The yoke is the moving half of a robot's elbow. It hangs from the upper arm, is swung through 125° by a screw drive, and carries the forearm's rotary motor. The origin is on that motor's axis at its rear face; z is up, y backwards, x across.

- Motor: 62 mm across, 11 mm cable tube, eight M3 screws on a 56 mm circle, the first 22.5° from x. Two can stay in the motor with their heads standing out.
- Hinge: 12 mm axle along x at y −12, z 12, between arm plates whose inner faces are at x ±36.
- Drive: rod eye on an 8 mm pin at y 11.8, z 33.4. Its ball is 20 mm wide and its ring 24 mm across. It pushes with up to 4,500 N.
- Elbow shell: M3 screws from behind at y 40, z −25 and −41.

Indoors, 200 a year.

The drive's 4,500 N enters on a 32 mm crank, so this piece sees up to 144 N m. I mill it in one piece from 7075, with hinge, crank and motor deck together and no joint in the load path.

A 20.2 mm slot takes the rod eye's ball between two crank cheeks, each 7.9 mm thick. Pin pressure is 2,250/(8 × 7.9) = 36 MPa, comfortable for this alloy. The pin is a press fit.

The hinge bosses are 67.8 mm wide overall. With 2 mm bush flanges that leaves 0.1 mm to each arm plate. Their 16 mm bores take bronze bushes.

The bosses stand right over two of the motor's screws, at x ±25.9, y −10.7. Those two stay in the motor, and their heads sit in 6 mm pockets that also clock it. The other six clamp through a 10 mm deck. A 1 mm recess centres the motor, and a tab 16 mm wide reaches down behind it for the shell's screws.

The part in FreeCAD (millimetres):

```python
"""Elbow yoke. Here z counts from the shoulder, 327 above the motor's rear face: that face is at z = -327. x and y are the brief's."""

import math
import FreeCAD as App
import Part
from FreeCAD import Vector


def polar(radius, degrees):
    return radius * math.cos(math.radians(degrees)), radius * math.sin(math.radians(degrees))


ELBOW_Y = -12
ELBOW_Z = -315
FOREARM_Z = -405
CLEARANCE = {3: 3.4}
PRESS = 0.02
SLOT_PLAY = 0.2  # of a rod eye's ball in its clevis
X, Y, Z = Vector(1, 0, 0), Vector(0, 1, 0), Vector(0, 0, 1)
ROTARY_S = {"across": 62, "length": 78, "stator": 50, "tube": 11}
EYES = {"M": {"pin": 8, "length": 20}}
END_PLAY = 0.1
ANKLE_FLANGE = 2
MOUNT_T = 10
MOUNT_RIM = 3
RECESS = 1
ARM_IN = 36
ELBOW_AXLE = 12
YOKE_HALF = ARM_IN - ANKLE_FLANGE - END_PLAY
ELBOW_CRANK = (ELBOW_Y + polar(32, 42)[0], ELBOW_Z + polar(32, 42)[1])
ELBOW_CRANK_HALF = 18
ELBOW_SHELL_SCREWS = [(0, -352), (0, -368)]


def circle_of(across, count, first=0):
    return [polar(across / 2, first + 360 * k / count) for k in range(count)]


def both_sides(half):
    """A symmetric outline from its half on the side of +u."""
    return [*half, *[(-p[0], *p[1:]) for p in reversed(half) if p[0]]]


def joined(bends):
    """A face of arcs (start, middle, end) and sharp corners (point,), with straight lines between them."""
    edges = []
    for bend, following in zip(bends, bends[1:] + bends[:1]):
        if len(bend) == 3:
            edges.append(Part.Arc(*bend).toShape())
        if (bend[-1] - following[0]).Length > 1e-6:
            edges.append(Part.LineSegment(bend[-1], following[0]).toShape())
    return Part.Face(Part.Wire(edges))


def round_corner(before, corner, after, radius):
    if not radius:
        return (corner,)
    back, on = (before - corner).normalize(), (after - corner).normalize()
    half = back.getAngle(on) / 2
    leg = radius / math.tan(half)
    return corner + back * leg, corner + (back + on).normalize() * (radius / math.sin(half) - radius), corner + on * leg


def outline(corners):
    """A face through corners (u, v, corner radius)."""
    points = [Vector(u, v, 0) for u, v, _ in corners]
    return joined([round_corner(points[k - 1], points[k], points[(k + 1) % len(points)], c[2]) for k, c in enumerate(corners)])


def belt(wheels):
    """A face wrapped anticlockwise round circles (u, v, r); a negative r is a hollow curve."""
    ways = [math.atan2(b[1] - a[1], b[0] - a[0]) + math.asin((a[2] - b[2]) / math.hypot(b[0] - a[0], b[1] - a[1])) for a, b in zip(wheels, wheels[1:] + wheels[:1])]
    bends = []
    for k, (u, v, r) in enumerate(wheels):
        wrap = (ways[k] - ways[k - 1]) % math.tau if r > 0 else -((ways[k - 1] - ways[k]) % math.tau)
        bends.append(tuple(Vector(u + r * math.sin(ways[k - 1] + wrap * f), v - r * math.cos(ways[k - 1] + wrap * f), 0) for f in ((0, 0.5, 1) if r else (0,))))
    return joined(bends)


def prism_x(face, half):
    """Extrudes along X, to both sides, a face drawn in (y, z)."""
    face.Placement = App.Placement(Vector(-half, 0, 0), App.Rotation(Vector(1, 1, 1), 120))
    return face.extrude(X * (2 * half))


def press_hole(pin):
    """Reamed under size for an m6 dowel pin."""
    return round(pin - max(0.0025 * pin, PRESS), 2)


ELBOW_OWN_SCREWS = (4, 7)  # the cover screws that stay in an actuator which is mounted by its back


def clevis_half(size):
    return (EYES[size]["length"] + SLOT_PLAY) / 2


YOKE_BASE_Z = FOREARM_Z + ROTARY_S["length"]
YOKE_TAB_Y = ROTARY_S["across"] / 2 + 9

deck, low, eye, r = YOKE_BASE_Z + MOUNT_T, YOKE_BASE_Z - RECESS, clevis_half("M"), ROTARY_S["across"] / 2 + MOUNT_RIM

plate = outline(both_sides([(14, -r, 8), (YOKE_HALF, ELBOW_Y - 10.5, 0), (YOKE_HALF, 16, 8), (12, YOKE_TAB_Y, 3)]))
plate.translate(Z * low)
plate = plate.extrude(Z * (deck - low))
ears = prism_x(belt([(ELBOW_Y, ELBOW_Z + 0.5, 10.5), (ELBOW_Y - 10.5, deck - 4, 0), (ELBOW_Y + 18, deck - 4, 0), (ELBOW_Y + 18, deck, 0), (ELBOW_Y + 16, deck + 5.5, -5.5)]), YOKE_HALF)
crank = prism_x(belt([(*ELBOW_CRANK, 9), (ELBOW_Y, ELBOW_Z + 0.5, 10.5), (21, deck - 2, 0)]), ELBOW_CRANK_HALF)
yoke = plate.fuse(ears).removeSplitter().fuse(crank).removeSplitter()
yoke = yoke.cut(Part.makeBox(2 * eye, 80, 40, Vector(-eye, -40, deck)))

tab_z = ELBOW_SHELL_SCREWS[-1][1] - 6
yoke = yoke.fuse(Part.makeBox(16, YOKE_TAB_Y - r, low - tab_z, Vector(-8, r, tab_z))).removeSplitter()

# The recess and bolt circle for an actuator's back; the heads of its own cover screws clock it.
holes = [
    Part.makeCylinder((ROTARY_S["across"] + 0.05) / 2, RECESS, Vector(0, 0, low)),
    Part.makeCylinder((ROTARY_S["tube"] + 1) / 2, deck - low, Vector(0, 0, low)),
]
for k, (x, y) in enumerate(circle_of((ROTARY_S["across"] + ROTARY_S["stator"]) / 2, 8, 22.5)):
    if k in ELBOW_OWN_SCREWS:
        holes.append(Part.makeCylinder(6 / 2, RECESS + 3.5, Vector(x, y, low)))
    else:
        holes.append(Part.makeCylinder(CLEARANCE[3] / 2, deck - low, Vector(x, y, low)))

holes.append(Part.makeCylinder((ELBOW_AXLE + 4) / 2, 2 * YOKE_HALF, Vector(-YOKE_HALF, ELBOW_Y, ELBOW_Z), X))
holes.append(Part.makeCylinder(press_hole(EYES["M"]["pin"]) / 2, 2 * YOKE_HALF, Vector(-YOKE_HALF, *ELBOW_CRANK), X))
for x, z in ELBOW_SHELL_SCREWS:
    holes.append(Part.makeCylinder(3 / 2, YOKE_TAB_Y - r, Vector(x, r, z), Y))

for hole in holes:
    yoke = yoke.cut(hole)

result = yoke.removeSplitter()
Part.show(result)
```
